Please design the 50 mm beam of our pupils' construction set. It frames a small robot car and carries its motors.

Take the beam's middle as datum, x along it. The grid is 10 mm, and the beam fills 10 x 10 mm of it.
- M3 countersunk screws (ISO 10642, head 6.72 mm) pass along z at x = 0, ±10 and ±20, and along y at x = 0 and ±10, from either side. Heads lie flush.
- Holes in both directions also take pressed-in nuts with a 4.7 mm shank and a knurl 0.1 mm proud of it.
- Each end goes over a metal peg, 6 mm square with 0.6 mm corners and 8 mm long, tapped M3 along z at x = ±20 and countersunk 4.4 mm where the screw enters. It must sit without play, yet come off again by hand.
- An end that takes a screw but no peg, as beside the motors, is filled by a drilled ABS plug, 6.13 mm square and 8.5 mm long, which bears the screw.

The worst load is 50 N across an end hole, 10 mm beyond the nearest fixing. Indoor use, many rebuilds. We need 40,000 a year, plus 5,000 in a second colour.

Pupils will screw this together many times, so it needs a tough plastic and true holes. At 40,000 a year that means ABS, injection moulded.

Each end has a 6.05 mm square socket, 8.6 mm deep, with a chamfered mouth. A 1.3 mm slit splits it into two jaws, so the screw along z draws the one under its head onto the peg and takes up the play. Loosened, it lets go.

The z holes are 4.7 mm in the middle and the cross holes 4.6, so that both grip the nuts' knurl. All open at nearly 0.8 degrees toward both faces, where 7 mm countersinks sink the heads by 0.14 mm. The mould opens along z; two slides form the sockets, two the slits and cross holes.

The weakest section is the root of a jaw. A load that pushes the peg toward the screw's head bends that jaw alone, 3.6 mm out from the socket's floor. Its second moment is about 41 mm⁴ and its edge at the slit lies 2.7 mm from the neutral axis, so 50 N x 3.6 mm gives 180 x 2.7 / 41 = 12 MPa. Where two holes cross, four corner posts remain, with a second moment of about 310 mm⁴. There 50 N x 10 mm gives 500 x 5 / 310 = 8 MPa. Both are far below the yield of ABS. Outer edges are rounded by 0.5 mm for the hands.

The model, in CadQuery:

```python
"""Beam."""

import math
import cadquery as cq

UNIT = 10
HALF = UNIT / 2
EDGE = 0.5
HOLE, CROSS_HOLE, COUNTERSINK = 4.7, 4.6, 7
SOCKET, SOCKET_DEPTH, SLIT, LEAD_IN = 6.05, 8.6, 1.3, 0.3
MARK, MARK_DEPTH = 2.8, 0.2  # ejector marks
WIDE = 7
SIDES = (1, -1)  # the ends at +x and -x


def lean(height, angle):
    return height * math.tan(math.radians(angle))


def turned(*points):
    """A body of revolution about z through (radius, z) points."""
    return cq.Workplane("XZ").polyline(points).close().revolve(360, (0, 0), (0, 1))


def waisted_hole(d, mouth=COUNTERSINK):
    """Through one unit along z, countersunk on both faces, and drafted from them to its diameter in the middle."""
    r = d / 2 + lean(HALF, 0.6)
    upper = [(r, HALF - (mouth / 2 - r)), (mouth / 2, HALF), (0, HALF)]
    return turned(*[(x, -z) for x, z in reversed(upper)], (d / 2, 0), *upper)


def beam_stations(units):
    return [(i - (units - 1) / 2) * UNIT for i in range(units)]


units = WIDE - 2

length, stations = units * UNIT, beam_stations(units)
upright_hole = waisted_hole(HOLE)
cross_hole = waisted_hole(CROSS_HOLE).rotate((0, 0, 0), (1, 0, 0), 90)
socket = cq.Workplane().box(SOCKET_DEPTH, SOCKET, SOCKET).edges("|X").fillet(EDGE)
slit = cq.Workplane().box(2 * SOCKET_DEPTH - 0.2, 2 * UNIT, SLIT).edges("|Y").fillet(0.4)

part = cq.Workplane().box(length, UNIT, UNIT).edges().fillet(EDGE)
for x in stations:
    part = part.cut(upright_hole.translate((x, 0, 0)))
for x in stations[1:-1]:
    part = part.cut(cross_hole.translate((x, 0, 0)))
for s in SIDES:
    end = s * length / 2
    part = part.cut(socket.translate((end - s * SOCKET_DEPTH / 2, 0, 0)))
    part = (
        part.edges(cq.selectors.BoxSelector((end - 0.1, -3.5, -3.5), (end + 0.1, 3.5, 3.5)))
        .chamfer(LEAD_IN)
    )
    part = part.cut(slit.translate((end, 0, 0)))
    mark = (
        cq.Workplane("XY", origin=(s * (length / 2 - UNIT), -s * HALF / 2, HALF))
        .circle(MARK / 2)
        .extrude(-MARK_DEPTH)
    )
    part = part.cut(mark)

result = part
```
